Two gear reducers in this machine have hollow outputs, and each drives a keyed shaft that is pushed in from one end until its shoulder meets the sleeve. I'd like one washer that holds either shaft in from the other end.

The first sleeve is 80 outside with a 60 bore, the second 65 outside with a 42 bore. Both shafts end 2 mm inside the sleeve and have an M10 thread, 22 deep. Round the second sleeve, the gearbox's housing lies 5 below the sleeve's end face.

The gears are straight-toothed, so there is no steady end thrust: just the screw's clamping force, and the shaft's own weight when the machine tilts. Nothing should stick out of the washer to catch a sleeve or a cable. 120 a year.

One diameter has to suit both sleeves. At 72 the washer bears on a 6 mm wide ring round the 60 bore and stays within that sleeve's 80. On the smaller sleeve it covers the whole end and overhangs by 3.5, which is harmless with the housing 5 lower.

The screw is a countersunk M10, so the outside is flush. The 22.4 mm countersink goes 5.7 deep; in 8 mm of thickness that leaves 2.3 of straight hole under the head. An M10 × 25 then reaches 15 into the shaft, past the 2 mm gap.

I turn it from C45 and blacken it. The face on the sleeve is plain, and the outer edge has a 1 mm chamfer.

The model, in OpenSCAD:

```openscad
// End washer.

$fn = 96;

END_WASHER_D = 72;
END_WASHER_T = 8;
HOLE_D = 11;  // M10 clearance
COUNTERSINK_D = 22.4;  // ISO 10642 M10

r = END_WASHER_D / 2;
hole = HOLE_D / 2;
sink = COUNTERSINK_D / 2;

rotate_extrude()
    polygon([
        [hole, 0],
        [r, 0],
        [r, END_WASHER_T - 1],
        [r - 1, END_WASHER_T],
        [sink, END_WASHER_T],
        [hole, END_WASHER_T - sink + hole]
    ]);
```
